Where a robotic thumb leaves the palm, a ball of 20 mm radius hides the joint. This part is its moving middle. Datum: ball centre, z along the thumb's neck, y along its swing axis; mm.
- It sits on the neck's flat at z 15, with M1.6 threads at (x,y) (±8.5,-3.5).
- The neck passes out through it: x ±4.2, y -12.5 to 1.5. Above is a hub 12.7 wide at y -12.2, over which the part must slide along z.
- Two sleeved leads, 2.8 and 2.1 thick, pass at x -8, y 2.3 and 5.3.
- Fixed domes begin at y ±12.7. Drive parts inside reach radius 18.85.
- The neck leans 54° toward -x and 15° toward +x from its carrier's axis. The carrier's flange, radius 20.5, lies 5.8 behind the centre.
- 600 a year; handling loads only.

The limits are the drive parts inside and the flange at both ends of the swing. A 1 mm wall gives an inner radius of 19 mm and clears the drive by 0.15 mm. It carries only handling loads, so 6061 is strong enough; it is milled hollow first, then shaped outside.

The band is 24.4 mm wide, 0.5 mm short of each dome. It reaches 91° from the neck toward +x and 52° toward -x. At either end of the swing, the leading end is then 106° from the carrier's axis, at 20 × cos 106° = -5.5 mm, and passes the flange by 0.3 mm.

Above z 15 the metal stays solid and gives a flat seat. Two counterbored holes leave 1.2 mm under the screw heads. The opening is 9.2 mm wide round the neck and 13.4 mm in front, to slide over the hub, with a side pocket for the leads.

The model, in CadQuery:

```python
"""Ball band."""

import math
import cadquery as cq

CLEAR = {1.6: 1.8, 2: 2.2, 3: 3.4}
BALL_R = 20
BALL_WALL = 1
BAND_HALF = 12.2
BAND_SEAT = 15
BAND_SPAN = (-52, 91)
BAND_SCREWS = [(-8.5, -3.5), (8.5, -3.5)]


def polar(radius, angle):
    return radius * math.cos(math.radians(angle)), radius * math.sin(math.radians(angle))


def ball(radius):
    return cq.Workplane(cq.Plane((0, 0, 0), (0, 0, -1), (0, 1, 0))).sphere(radius)


def make_slot():
    corners = [
        (-6.7, -14), (6.7, -14), (6.7, -8.5, 1), (4.6, -7, 1), (4.6, 3, 1.6), (-3, 3, 1),
        (-5, 7, 1.6), (-11, 7, 2), (-11, 0.5, 2), (-4.6, 0.5, 1), (-4.6, -7, 1), (-6.7, -8.5, 1),
    ]
    height = 30
    slot = cq.Workplane("XY").polyline([c[:2] for c in corners]).close().extrude(height)
    for u, v, radius in [c for c in corners if len(c) == 3]:
        corner = cq.selectors.NearestToPointSelector((u, v, height / 2))
        slot = slot.edges("|Z").edges(corner).fillet(radius)
    return slot


def make_ball_band():
    wedge = (
        cq.Workplane("XZ")
        .polyline([(0, 0), polar(40, 90 - BAND_SPAN[1]), (30, 40), polar(50, 90 - BAND_SPAN[0])])
        .close()
        .extrude(BAND_HALF, both=True)
    )
    below_seat = cq.Workplane("XY", origin=(0, 0, -30)).rect(60, 60).extrude(30 + BAND_SEAT)
    inside = ball(BALL_R - BALL_WALL).intersect(below_seat)

    return (
        ball(BALL_R)
        .intersect(wedge)
        .cut(inside)
        .cut(make_slot())
        .copyWorkplane(cq.Workplane("XY", origin=(0, 0, BALL_R)))
        .pushPoints(BAND_SCREWS)
        .cboreHole(CLEAR[1.6], 3.7, BALL_R - (BAND_SEAT + 1.2))
    )


result = make_ball_band()
```
